The camera of a small robot looks up and down on one servo. This side piece links the servo's horn to the camera plate. Datum: the tilt axis; x ahead, y up.

- Horn: flat against the inner face, its arm pointing ahead. An M2 screw goes on the axis, and a 1.7 mm tapping screw into a horn hole 7, 9, 11, 13 or 15 mm out.
- Camera plate: 3 mm thick, square to this piece, back face at x = 33.5, top edge at y = 17. It has a slot of 3.25 × 8.25 mm centred at y = 4.5, and holes for M3 screws from the front at y = 13 and −4.
- Travel: 15° down to 75° up.
- The head's base ends 3 mm inboard of the inner face.
- Load: gripped at the camera, the servo yields at 5.4 N, acting at x = 33.5 and 18 mm to the side.
- Made by a sheet-cutting shop, 3,000 a year; pupils assemble it.

Horn and camera plate meet this piece at right angles to each other, so a flat profile with slotted joints is enough. It is laser-cut from 3 mm acrylic and swings past the head's base without touching it.

At the front, a fang 8 mm high goes through the camera plate's slot and takes the weight. A lip reaches over the plate's top edge. Two T-slots hold M3 nuts 8.5 mm above and below the fang, so the screws only clamp.

The shank narrows toward the axis and ends 5 mm behind it. The M2 screw goes through a 2.2 mm hole on the axis. Further holes follow at 5, 9, 13 and 17 mm. Those at 9 and 13 mm match the horn.

At the hole 13 mm out the shank is 14.7 mm deep. There 5.4 N × 20.5 mm bends it with about 1 MPa. The camera's offset of 18 mm twists it with 97 N mm, or 2.5 MPa, so 3 mm sheet is ample.

The part in FreeCAD (millimetres):

```python
"""Tilt arm. About the tilt axis: x to the front, y up."""

import FreeCAD as App
import Part
from FreeCAD import Vector

T = 3  # cast acrylic, all plates
PLAY = 0.25  # lip over the camera plate's top edge, and fang in its slot; the sheet is bought to 3 +-0.15
M2_HOLE = 2.2
M3_HOLE = 3.2
SLOT_DEPTH, NUT_SEAT = 8, 3.2  # T-slot: its depth, and the shoulder that the nut bears on
NUT_SLOT = (5.7, 2.6)
LINK_HOLES = (0, 5, 9, 13, 17)  # ahead of the tilt axis
FACE_F, FACE_H = 33.5, 4.5  # camera plate's back, and the middle of its fang slots, ahead of and above the tilt axis
FACE_TOP = 17
FACE_SCREW = 8.5
CHEEK_BACK, CHEEK_CROWN, CHEEK_HALF, CHEEK_BACK_HALF = 19, 27, 15, 9
FANG_H, FANG_L, FANG_TIP = 8, 9, 2.5
ARM_SHANK = [(CHEEK_BACK, 7), (-1.5, 5), (-5, 2), (-5, -2), (-1, -6)]


def t_slot():
    """Slot for an M3 screw and its nut; it runs down from an edge at the origin."""
    width, height = NUT_SLOT
    screw = Part.makeBox(M3_HOLE, SLOT_DEPTH, T, Vector(-M3_HOLE / 2, -SLOT_DEPTH, -T / 2))
    nut = Part.makeBox(width, height, T, Vector(-width / 2, -NUT_SEAT - height, -T / 2))
    return screw.fuse(nut).removeSplitter()


def cheek(back):
    """Side plate of the camera: a lip over the camera plate, a fang through it, and two T-slots."""
    top, bottom, fang = FACE_H + CHEEK_HALF, FACE_H - CHEEK_HALF, FACE_F + FANG_L
    front = [(CHEEK_CROWN, bottom), (FACE_F, bottom), (FACE_F, FACE_H - FANG_H / 2), (fang - FANG_TIP, FACE_H - FANG_H / 2), (fang, FACE_H - FANG_H / 2 + FANG_TIP),
             (fang, FACE_H + FANG_H / 2 - FANG_TIP), (fang - FANG_TIP, FACE_H + FANG_H / 2), (FACE_F, FACE_H + FANG_H / 2), (FACE_F, FACE_TOP + PLAY),
             (FACE_F + T + 1, FACE_TOP + PLAY), (FACE_F + T - 1, top), (CHEEK_CROWN, top), (CHEEK_BACK, FACE_H + CHEEK_BACK_HALF)]
    points = [Vector(x, y, -T / 2) for x, y in front + back]
    plate = Part.Face(Part.makePolygon(points + points[:1])).extrude(Vector(0, 0, T))
    for k in (-1, 1):
        place = App.Placement(Vector(FACE_F, FACE_H + k * FACE_SCREW, 0), App.Rotation(Vector(0, 0, 1), -90))
        plate = plate.cut(t_slot().transformed(place.toMatrix()))
    return plate


arm = cheek(ARM_SHANK)
for r in LINK_HOLES:
    arm = arm.cut(Part.makeCylinder(M2_HOLE / 2, T, Vector(r, 0, -T / 2)))

result = arm.removeSplitter()
Part.show(result)
```
